Here we need the moving member of a ball head, from the ball to the camera stud. Take heights from the ball's centre. The ball is gripped between a cup and a seat, both made for 23 mm. It leans at least 80 degrees along a 14.5 mm slot in a housing whose crown has its widest edge, 35.6 mm across, 8 mm up.

A finger disc runs on the 1/4-20 UNC stud and needs a shoulder as its stop. Disc and pad together are 8.2 mm tall, with a 2.5 mm deep counterbore underneath, and their hub must clear the housing. With the disc down, about 6 mm of stud should remain for the screen holder. The load is 10 N, sideways, at 80 mm. 1,500 a year, used outdoors.

Ball, neck and stud are turned as one piece of 6061-T6, so there is no joint to work loose. Stud, neck and upper half are cut from the bar; the lower half is finished while the neck is held.

The 12.5 mm neck has 1 mm of room on each side of the slot and meets the ball in a 0.5 mm fillet. The shoulder is 20.5 mm up: the crown's widest edge passes 19.5 mm from the ball's centre, so the disc's hub clears it by 1 mm at any lean.

The stud ends at 35 mm, which leaves 6.3 mm above the pad, including a 1.5 mm point to find the holder's thread. If the disc is run up off the shoulder, the thread's root takes the bending: 10 N × 57.5 mm / 10.8 mm³ = 53 MPa, against a yield of 240.

CAD program (FreeCAD, mm):

```python
"""Ball."""

import math

import FreeCAD as App
import Part
from FreeCAD import Vector

UNC_D = 6.35
EDGE = 0.3
BALL_D, NECK_D, NECK_FILLET, SHOULDER_Z, STUD_Z, POINT_D, POINT_L = 23, 12.5, 0.5, 20.5, 35, 4.6, 1.5


def turned(corners):
    """A solid of revolution about Z from corners (radius, z)."""
    points = [Vector(r, 0, z) for r, z in corners]
    profile = Part.Face(Part.makePolygon(points + points[:1]))
    return profile.revolve(Vector(0, 0, 0), Vector(0, 0, 1), 360)


neck, stud = NECK_D / 2, UNC_D / 2
neck_z = math.sqrt((BALL_D / 2) ** 2 - neck**2)  # where the neck leaves the ball

ball = Part.makeSphere(BALL_D / 2)
ball = ball.fuse(
    turned([(0, 0), (neck, 0), (neck, SHOULDER_Z - EDGE), (neck - EDGE, SHOULDER_Z),
            (stud, SHOULDER_Z), (stud, STUD_Z - POINT_L), (POINT_D / 2, STUD_Z), (0, STUD_Z)])  # camera stud, 1/4-20 UNC
).removeSplitter()
neck_edges = [e for e in ball.Edges if all(abs(v.Z - neck_z) < 1e-3 for v in e.Vertexes)]
ball = ball.makeFillet(NECK_FILLET, neck_edges)

result = ball
Part.show(result)
```
